A micro servo's gears need a cover that also carries the output's upper bearing and mounts the servo. Heights are from its lower seam, x from the case's centre. It matches a 22.9 × 12 mm body and fits over a 21.44 × 10.54 mm deck with 3.97 mm corners, 0.5 mm high.

On the output axis, x = -5.7, gears up to 9.72 mm across reach height 5.8. A stop sector of 4.9 mm radius and 120° width, its corners rounded to 0.2 mm, turns above them, up to 6.41, and must be halted 90° either side of pointing to -x, against 83 N. The 8 × 2 bearing starts at 6.6 and takes 105 N; a 4.9 mm spline passes out above it. At x = 0 a 2.015 mm bush occupies 5.85 to 7.35.

Four M1.2 screws with 2 mm heads enter from the top at ±10.45, ±5. The output end passes a 23.3 × 12.3 mm frame opening, and four M2 screws on 28 × 7 mm hold the servo. The brand orders 10,000 a year.

Bearing, bush and stop must sit true to each other, so I mill them in one piece of 6061-T6, all from the open side. The gear room leaves 0.7 mm walls and has 4 mm corners, which keep metal round the screws.

The ceiling is at 5.95 mm. A pocket 0.65 mm deeper lets the sector swing, and its two ends, 30° either side of +x, are the stop faces. At 83 N they see about 260 MPa, close to yield, so hard blows will mark them.

The bearing ends at 8.6 mm, above the 7.9 mm top, so a 9.3 mm boss rises 1.3 mm round it. The seat is 8.02 mm for a bonded ring, and a shallow relief keeps the inner ring free.

Corner reliefs 0.8 mm deep bring the screw heads flush. The tabs are 1.3 mm thick and span 32.4 mm, with 2.4 mm holes for the M2 screws.

The model, in CadQuery:

```python
"""Gear cover."""

import math
import cadquery as cq

LENGTH, WIDTH, CORNER_R = 22.9, 12, 0.8
COVER_H = 7.9
WALL, ROOM_R = 0.7, 4  # the gear room's wall and corner radius
ROOM_L, ROOM_W = LENGTH - 2 * WALL, WIDTH - 2 * WALL
FINE_LEAD_IN = 0.15
SCREW_HEAD_H = 0.8
SCREW_INSET = 1
SCREW_CLEAR_D = 1.3
SCREW_X, SCREW_Y = LENGTH / 2 - SCREW_INSET, WIDTH / 2 - SCREW_INSET
SCREWS = [(sx * SCREW_X, sy * SCREW_Y) for sx, sy in ((-1, -1), (1, -1), (1, 1), (-1, 1))]
MESH_4 = (0.3, 9, 29, 2.3, 0.01)
BOND_PLAY = 0.02
OUTPUT_X = -5.7
PIN_X = OUTPUT_X + MESH_4[0] * (MESH_4[1] + MESH_4[2]) / 2
PIN_SEAT_D = 2
BUSH_L, BUSH_PROUD = 1.5, 0.1
UPPER_BEARING = (5, 8, 2)  # MR85: bore, outside, width
STOP_FACE_ANGLE = 30
STOP_POCKET_R = 1.5
TAB_SPAN, TAB_Z, TAB_T, TAB_CHAMFER, TAB_ROOT = 32.4, 1.1, 1.3, 0.2, 0.6
MOUNT_PITCH_X, MOUNT_PITCH_Y, MOUNT_HOLE_D, MOUNT_SLOT_W = 28, 7, 2.4, 2  # M2 mounting screws
TOP_CHAMFER, RELIEF_R = 0.7, 1.2
BOSS_D, BOSS_H, BOSS_CHAMFER, BOSS_HOLE_D = 9.3, 1.3, 0.7, 5.2
GEAR_ROOM_H, STOP_POCKET_H = 5.95, 0.65
SEAT_LEAD_FROM = 55  # the bearing seat's lead-in stops short of the stop faces
RING_RELIEF_D, RING_RELIEF_H = 6.8, 0.15  # clears the upper bearing's inner ring
UPPER_SEAT_D = UPPER_BEARING[1] + BOND_PLAY
UP = (True, True, False)


def half_section(*points):
    """The half section of a round piece, as (radius, height) corners."""
    return cq.Workplane("XZ").polyline(points).close()


tabs = (
    cq.Workplane("XY", origin=(0, 0, TAB_Z))
    .box(TAB_SPAN, WIDTH, TAB_T, centered=UP)
    .edges("|Z")
    .fillet(CORNER_R)
    .faces(">Z")
    .workplane(origin=(0, 0, 0))
    .rarray(TAB_SPAN, 1, 2, 1)
    .slot2D(TAB_SPAN - MOUNT_PITCH_X + MOUNT_SLOT_W, MOUNT_SLOT_W)
    .cutThruAll()
    .rarray(MOUNT_PITCH_X, MOUNT_PITCH_Y, 2, 2)
    .hole(MOUNT_HOLE_D)
    .faces("|Z")
    .edges()
    .chamfer(TAB_CHAMFER)
)
tab_root = cq.Workplane("XY", origin=(0, 0, TAB_Z)).box(LENGTH + 2 * TAB_ROOT, WIDTH, TAB_T, centered=UP)
tabs = tabs.union(tab_root)

boss = (
    cq.Workplane("XY", origin=(OUTPUT_X, 0, COVER_H))
    .circle(BOSS_D / 2)
    .extrude(BOSS_H)
    .faces(">Z")
    .edges()
    .chamfer(BOSS_CHAMFER)
)
cover = (
    cq.Workplane("XY")
    .box(LENGTH, WIDTH, COVER_H, centered=UP)
    .edges("|Z")
    .fillet(CORNER_R)
    .faces(">Z")
    .edges()
    .chamfer(TOP_CHAMFER)
    .union(tabs)
    .union(boss)
)

# corner reliefs for the screw heads
reliefs = (
    cq.Workplane("XY", origin=(0, 0, COVER_H))
    .rarray(2 * (SCREW_X + RELIEF_R), 2 * (SCREW_Y + RELIEF_R), 2, 2)
    .rect(4 * RELIEF_R, 4 * RELIEF_R)
    .extrude(-SCREW_HEAD_H)
    .edges("|Z")
    .fillet(RELIEF_R)
)
screw_holes = cq.Workplane("XY").pushPoints(SCREWS).circle(SCREW_CLEAR_D / 2).extrude(COVER_H)
cover = cover.cut(reliefs).cut(screw_holes)

# gear room
room = cq.Workplane("XY").box(ROOM_L, ROOM_W, GEAR_ROOM_H, centered=UP).edges("|Z").fillet(ROOM_R)
cover = cover.cut(room)

# the stop plate swings in a pocket of the ceiling, whose ends are the stop faces
reach = ROOM_W / 2 / math.tan(math.radians(STOP_FACE_ANGLE))
pocket = (
    cq.Sketch()
    .polygon(
        [
            (OUTPUT_X, 0),
            (OUTPUT_X + reach, ROOM_W / 2),
            (-ROOM_L / 2, ROOM_W / 2),
            (-ROOM_L / 2, -ROOM_W / 2),
            (OUTPUT_X + reach, -ROOM_W / 2),
            (OUTPUT_X, 0),
        ]
    )
    .vertices(">X")
    .fillet(STOP_POCKET_R)
    .reset()
    .vertices("<X")
    .fillet(ROOM_R)
    .reset()
)
cover = cover.cut(cq.Workplane("XY", origin=(0, 0, GEAR_ROOM_H)).placeSketch(pocket).extrude(STOP_POCKET_H))

# seats of bearing and bush
seat_r, mouth = UPPER_SEAT_D / 2, GEAR_ROOM_H + STOP_POCKET_H
seat_top = mouth + UPPER_BEARING[2]
bearing_seat = (
    half_section(
        (0, GEAR_ROOM_H),
        (seat_r, GEAR_ROOM_H),
        (seat_r, seat_top),
        (RING_RELIEF_D / 2, seat_top),
        (RING_RELIEF_D / 2, seat_top + RING_RELIEF_H),
        (BOSS_HOLE_D / 2, seat_top + RING_RELIEF_H),
        (BOSS_HOLE_D / 2, COVER_H + BOSS_H),
        (0, COVER_H + BOSS_H),
    )
    .revolve(360, (0, 0), (0, 1))
    .translate((OUTPUT_X, 0, 0))
)
lead_in = (
    half_section(
        (seat_r - FINE_LEAD_IN, mouth),
        (seat_r + FINE_LEAD_IN, mouth),
        (seat_r - FINE_LEAD_IN, mouth + 2 * FINE_LEAD_IN),
    )
    .revolve(360 - 2 * SEAT_LEAD_FROM, (0, 0), (0, 1))
    .rotate((0, 0, 0), (0, 0, 1), SEAT_LEAD_FROM)
    .translate((OUTPUT_X, 0, 0))
)
pin_seat_top = GEAR_ROOM_H + BUSH_L - BUSH_PROUD
pin_seat = (
    half_section(
        (0, GEAR_ROOM_H),
        (PIN_SEAT_D / 2 + FINE_LEAD_IN, GEAR_ROOM_H),
        (PIN_SEAT_D / 2, GEAR_ROOM_H + FINE_LEAD_IN),
        (PIN_SEAT_D / 2, pin_seat_top),
        (0, pin_seat_top),
    )
    .revolve(360, (0, 0), (0, 1))
    .translate((PIN_X, 0, 0))
)

result = cover.cut(bearing_seat).cut(lead_in).cut(pin_seat)
```
